Job: join the aluminium wrist of a palletizing robot to the end of its forearm, so that the wrist can swing while the arm moves. The shaft stays fixed in the wrist. Distances run inward from the wrist's outer face on the side where the shaft goes in.

- First ear: 0 to 45 mm, bore Ø70; its face has four M8 threads on Ø92.
- Forearm hub: 60 to 210 mm, with a Ø70 lip seal at 54 to 64.
- Two taper roller bearings, bore 55; their inner rings and a spacer fill 69.75 to 200.25 mm. The cage needs the last 6 mm before the first ring free outside Ø64.
- A loose sleeve, bore 55, continues through the second ear, which lies at 225 to 270 mm, and ends at 272 mm.
- A self-locking M50×1.5 nut, 11 mm thick, clamps the stack; it needs no lock washer and no groove in the thread.
- Load: 10 kN across the shaft, shocks included.
- 300 a year.

The shaft has to pass through everything from one side, so each step is smaller than the one before: Ø70 for ear and seal, Ø64 as the bearing's shoulder, Ø55 for rings and sleeve, M50×1.5 for the nut. It is turned from 42CrMo4, and the seal's land and the bearing seat are ground.

The Ø70 land with its lead-in ends at 63.75 mm, and the last 6 mm before the ring are Ø64, which keeps the cage free. The bearing seat is 0.02 mm under size, so the rings slide on and the nut alone clamps them. The shaft ends at 285 mm, 2 mm past the nut.

The land's front edge has a smooth 30° lead-in down to Ø66, 3.5 mm long. A plain chamfer of 1 mm × 45° would end at Ø68, and could cut or fold the seal's lip as the shaft goes in. The land stays whole up to 60 mm, and the lip runs at about 57 mm.

Even with all 10 kN in the middle of a 225 mm span, bending is 563 N m. On Ø55 that is 34 MPa.

A head of Ø112 × 12 mm bears on the ear's face. Four sunk M8 screws hold it, so the shaft cannot turn while the nut is tightened.

The part in FreeCAD (millimetres):

```python
"""Wrist shaft."""

import math
import FreeCAD as App
import Part
from FreeCAD import Vector


def polar(radius, angle):
    return radius * math.cos(math.radians(angle)), radius * math.sin(math.radians(angle))


def ring(diameter, count, first=0):
    """Points evenly spaced on a circle."""
    return [polar(diameter / 2, first + 360 * k / count) for k in range(count)]


CLEAR = {3: 3.4, 4: 4.5, 5: 5.5, 6: 6.6, 8: 9, 10: 11, 12: 13.5, 16: 17.5, 20: 22}
SINK = {4: 8, 5: 10, 6: 11, 8: 15, 10: 18, 12: 20, 16: 26}
TAPER = dict(bore=55, width=22.75, cone=21, shoulder=64, cage=6)  # ISO 355, 30211
SEAL = dict(shaft=70)  # DIN 3760
LIP_LEAD = (3.5, 2)  # length and drop of the land's lead-in, about 30 degrees; smooth and free of burrs, to spare the seal's lip
CAP = dict(spigot=8)  # the cap on the hub's face that holds the seal; spigot: how far it and a shim reach into the hub
HUB = 75
EAR_OUT = 135
SHAFT_HEAD = dict(d=112, thick=12, holes=ring(92, 4, 45))
LOCK_NUT = dict(thread=50, thick=11)  # size KM10, self-locking
CONE_FRONT = CAP["spigot"] + TAPER["width"] - TAPER["cone"]  # from a hub's face to the inner ring


def contour(steps):
    """Steps (diameter, from z, to z) as points (radius, z), with a chamfer on every edge that stands out.
    A step may also give the length and drop of the chamfer at its end."""
    points = []
    for k, (d, z0, z1, *slim) in enumerate(steps):
        lead = 0.5 if d < 45 else 1
        first = k == 0 or d - steps[k - 1][0] > 2 * lead
        last = k == len(steps) - 1 or d - steps[k + 1][0] > 2 * lead
        points += [(d / 2 - lead, z0), (d / 2, z0 + lead)] if first else [(d / 2, z0)]
        long, drop = slim or (lead, lead)
        points += [(d / 2, z1 - long), (d / 2 - drop, z1)] if last else [(d / 2, z1)]
    return points


def sunk(z, points, screw, thick):
    """Clearance holes with counterbores for cap screws."""
    tools = []
    for x, y in points:
        # the drill runs 1 mm past the far face
        tools.append(Part.makeCylinder(CLEAR[screw] / 2, thick + 1, Vector(x, y, z)))
        tools.append(Part.makeCylinder(SINK[screw] / 2, screw + 0.5, Vector(x, y, z)))
    return tools


SHAFT_SHOULDER = EAR_OUT - HUB + CONE_FRONT
WRIST_STACK = 2 * EAR_OUT + 2


def shaft(stack):
    """The head lies below z = 0; then the seal's land, a shoulder clear of the cage, the seat (g6: the cones slide on and the nut clamps them) and the thread."""
    land, end = SHAFT_SHOULDER - TAPER["cage"], stack + LOCK_NUT["thick"] + 2
    bottom = -SHAFT_HEAD["thick"]
    outside = contour([
        (SHAFT_HEAD["d"], bottom, 0),
        (SEAL["shaft"] - 0.02, 0, land, *LIP_LEAD),
        (TAPER["shoulder"], land, SHAFT_SHOULDER),
        (TAPER["bore"] - 0.02, SHAFT_SHOULDER, stack - 4),
        (LOCK_NUT["thread"], stack - 4, end),
    ])
    points = [Vector(r, 0, z) for r, z in outside + [(0, end), (0, bottom)]]
    section = Part.Face(Part.makePolygon(points + points[:1]))
    body = section.revolve(Vector(0, 0, 0), Vector(0, 0, 1), 360)
    return body.cut(sunk(bottom, SHAFT_HEAD["holes"], 8, SHAFT_HEAD["thick"]))


result = shaft(WRIST_STACK)
Part.show(result)
```
